The left front door of a cabinet also carries the machine's air service unit, set back in a welded box so that nothing sticks out. Design the door leaf; 40 a year.

The door hangs between two hinge plates that leave 423 of height. A 1 mm thrust washer lies on each. The pivots are 6 mm shoulder screws, 15 from the post's face and 11 behind the door's front. The post's front is flush with the door's, and its edges are rounded to 3 mm. The cabinet's centreline, where the right door begins, is 510 from the same post. A magnetic catch stops the door's back edge 20 behind its front. It must open to 110°.

The box is 300 wide, 285 high and 115 deep outside, of 1.5 mm sheet, open to the front. Its middle lies 241 from the pivot axis at half the door's height. Box and air unit weigh about 4 kg.

About 6 kg in all hangs 241 mm from the pivots. That is 14 N m, or some 34 N sideways at each pivot over the door's height, which a folded tray carries easily. I use 1.5 mm DC01, laser cut and bent.

The tray is 420.3 ± 0.3 high. The two washers leave 421 between them, and a tray of that height would jam or not go in, as folding can add 0.3 and paint about 0.2. This one keeps 0.2 to 0.8 of play once it is painted. The tray is 504 wide, with its hinged edge 11 beyond the pivot axis: 4 mm from the post, and 2 short of the centreline. The four flanges make it 20 deep, so the rim itself meets the catch.

Both pivot holes are 6.3, cut in the top and bottom flanges, 11 from the edge and 11 behind the front. On this axis the door opens to 110.7°, where its face meets the post's rounded edge. The sheet turns directly on the screws, so no hinge has to be welded on.

The opening is 297 x 282, the inside of the box, so box and opening finish flush. It sits in the middle of the door and leaves about 100 mm of sheet at left and right, and 70 above and below.

CAD program (build123d, mm):

```python
"""Left door. side: -1 the left door, 1 the right one.
The origin is the middle of the door's front. Y points up, Z back into the cabinet, and the left door's hinged edge is at +X."""

from build123d import *

PILOT = 3.3  # for 4.2 sheet metal screws
T = 1.5
DOOR_W = 504
DOOR_H = 420.3  # the washers leave 421; the rest is for folding, paint and play
DOOR_D = 20
PIVOT = 11
RECESS = {-1: (300, 285, 115, 252), 1: (152, 152, 55, 208)}  # width, height, depth, middle from the hinged edge
LATCH_U = 468
LATCH_Y = 14
LATCH_SCREW = -26
HIGH = (Align.CENTER, Align.CENTER, Align.MAX)


def face(axis, at):
    """The plane that looks along "+X", "-Y" and so on. Its two coordinates are the piece's other two, in their order."""
    k, sign = "XYZ".index(axis[1]), int(axis[0] + "1")
    u, v = (i for i in range(3) if i != k)
    unit = lambda i, size=1: Vector(*(size * (j == i) for j in range(3)))
    return lambda a, b: Plane(unit(k, at) + unit(u, a) + unit(v, b), unit(u), unit(k, sign)).location


def spots(on, points):
    return [on.location * Pos(*p) if isinstance(on, Plane) else on(*p) for p in points]


def block(x0, x1, y0, y1, z0, z1, r=0, about=Axis.Z, mode=Mode.ADD):
    box = Solid.make_box(abs(x1 - x0), abs(y1 - y0), abs(z1 - z0), Plane((min(x0, x1), min(y0, y1), min(z0, z1))))
    add(box.fillet(r, box.edges().filter_by(about) if about else box.edges()) if r else box, mode=mode)


def drill(on, points, d, depth):
    with Locations(*spots(on, points)):
        Cylinder(d / 2, depth, align=HIGH, mode=Mode.SUBTRACT)


def flange(a, b, t, leg, angle=90):
    """Folds up the edge from a to b, which has the flat on its left. leg: its straight length, or an outline along and up from a."""
    a, b = Vector(*a), Vector(*b)
    along, up = (b - a).normalized(), Vector(0, 0, t)
    hinge, out = Axis(a + up * 2, -along), along.cross(Vector(0, 0, 1))
    add(Solid.revolve(Face(Wire.make_polygon([a, b, b + up, a + up])), angle, hinge))
    points = leg if isinstance(leg, list) else [(0, 0), ((b - a).length, 0), ((b - a).length, leg), (0, leg)]
    add(Solid.extrude(Face(Wire.make_polygon([a + along * u + out * v for u, v in points])), up).rotate(hinge, angle))


def tray(w, h, depth, t=T, sides=range(4), gap=0):
    """sides: 0 at -y, 1 at +x, 2 at +y, 3 at -x. gap: side 2 stands so far in."""
    y0, x1, y1, x0 = (sign * (size / 2 - 2 * t * (k in sides)) for k, (sign, size) in enumerate(((-1, h), (1, w), (1, h - 2 * gap), (-1, w))))
    block(x0, x1, y0, y1, 0, t)
    corners = [(x0, y0), (x1, y0), (x1, y1), (x0, y1)]
    for k in sides:
        flange(corners[k], corners[(k + 1) % 4], t, depth - 2 * t)


def window(w, h, r, at=(0, 0), t=T):
    block(at[0] - w / 2, at[0] + w / 2, at[1] - h / 2, at[1] + h / 2, 0, t, r=r, mode=Mode.SUBTRACT)


def door_x(side, u):
    return -side * (DOOR_W / 2 - u)


side = -1

w, h, _, u = RECESS[side]
with BuildPart() as door:
    tray(DOOR_W, DOOR_H, DOOR_D)
    window(w - 2 * T, h - 2 * T, 1, (door_x(side, u), 0))
    drill(face("+Y", DOOR_H / 2), [(door_x(side, PIVOT), PIVOT)], 6.3, DOOR_H)
    if side > 0:
        drill(Plane.XY.offset(T), [(door_x(side, LATCH_U), LATCH_Y)], 18.5, T)
        drill(Plane.XY.offset(T), [(door_x(side, LATCH_U), LATCH_Y + LATCH_SCREW)], PILOT, T)

result = door.part
```
